A table unit shows its setting as one large seven-segment digit, lit by small lamps on a circuit board 8 mm below a tinted front panel. This part keeps each segment's light from its neighbours. From the digit's centre, the upright segments stand at x = ±9 and y = ±8, and the level ones at y = −16, 0 and 16; their windows in the panel are 12.4 mm long upright and 14 mm level, and 1.6 mm wide. The part passes through an opening of 22.9 × 36.9 mm, with 2 mm corners, in the deck under the panel. It carries no load but must not press on the board. One goes into each of 30,000 units a year.

Each segment needs its own dark-walled channel from lamp to window. Seven channels in one block are a simple moulding: blades on the core form them all in one pull. Black ABS stops the light.

The block is 22.6 × 36.6 mm, which leaves 0.15 mm a side in the opening. It is 7.7 mm high. Stuck to the panel, it ends 0.3 mm above the board, so there is no gap at the window and no pressure on the board.

The channels are 2.2 mm wide at the board and taper by 0.6° a side to about 2 mm at the panel. That is still wider than the 1.6 mm windows, so their long edges are lit.

A solid block would sink as it cools. Two large openings inside the digit's loops and six 1.6 mm holes where segments meet core it out. The walls along the channels are then about 1.2 mm.

The part in build123d (millimetres):

```python
"""Light mask. The digit's centre is at x = 0, y = 8.5; the end over the board is z = 0, and the panel is at the top."""

from math import radians, tan
from build123d import *

FINE_DRAFT = 0.6  # ribs and bores
FACE_Z = 52.8
BOARD_TOP = 44.8
DIGIT_Y, DIGIT_W, DIGIT_H, SEGMENT_W = 8.5, 18, 32, 2.2  # between the segments' middles
SEGMENTS = [(0, DIGIT_Y + k * DIGIT_H / 2, 0) for k in (1, 0, -1)] + [(i * DIGIT_W / 2, DIGIT_Y + k * DIGIT_H / 4, 90) for i in (-1, 1) for k in (1, -1)]


def turned(profile, axis="z"):
    """A profile of (radius, place) turned about z or y."""
    with BuildPart() as part:
        with BuildSketch(Plane.XZ if axis == "z" else Plane.XY):
            Polygon(*profile, align=None)
        revolve(axis=Axis.Z if axis == "z" else Axis.Y)
    return part.part


def rod(d, start, end, axis="z", draft=0):
    """A round post or pin, d across at its start, that narrows toward its end."""
    return turned([(0, start), (d / 2, start), (d / 2 - abs(end - start) * tan(radians(draft)), end), (0, end)], axis)


def raised(sketch, start, end, draft=FINE_DRAFT, axis="z"):
    """A sketch extruded from start to end along z or y, narrowing as it goes."""
    plane = Plane.XY.offset(start) if axis == "z" else Plane.XZ.offset(-start)
    ahead = Vector(0, 0, end - start) if axis == "z" else Vector(0, end - start, 0)
    with BuildPart() as part:
        for face in sketch.faces():
            face = plane * face
            extrude(face if face.normal_at().dot(ahead) > 0 else -face, abs(end - start), taper=draft)
    return part.part


def oblong(width, length, corner=0, at=(0, 0)):
    with BuildSketch() as sketch:
        with Locations(at):
            RectangleRounded(width, length, corner) if corner else Rectangle(width, length)
    return sketch.sketch


def segments(width, shorter=0):
    with BuildSketch() as sketch:
        for x, y, turn in SEGMENTS:
            with Locations((x, y)):
                SlotOverall((DIGIT_H / 2 - 3.6 if turn else DIGIT_W - 4) - shorter, width, rotation=turn)
    return sketch.sketch


MASK_BAR, MASK_GAP = SEGMENT_W + 2.4, 0.3  # the light mask sticks to the face panel, clear of the board

high = FACE_Z - BOARD_TOP - MASK_GAP
with BuildPart() as mask:
    add(raised(oblong(DIGIT_W + MASK_BAR, DIGIT_H + MASK_BAR, 2, (0, DIGIT_Y)), 0, high))
    add(raised(segments(SEGMENT_W), 0, high), mode=Mode.SUBTRACT)
    for side in (-1, 1):
        add(raised(oblong(DIGIT_W - MASK_BAR, DIGIT_H / 2 - MASK_BAR, 1, (0, DIGIT_Y + side * DIGIT_H / 4)), 0, high), mode=Mode.SUBTRACT)
    with Locations((0, DIGIT_Y)), GridLocations(DIGIT_W, DIGIT_H / 2, 2, 3):  # the corners are cored
        add(rod(1.6, 0, high, draft=FINE_DRAFT), mode=Mode.SUBTRACT)

result = mask.part
```
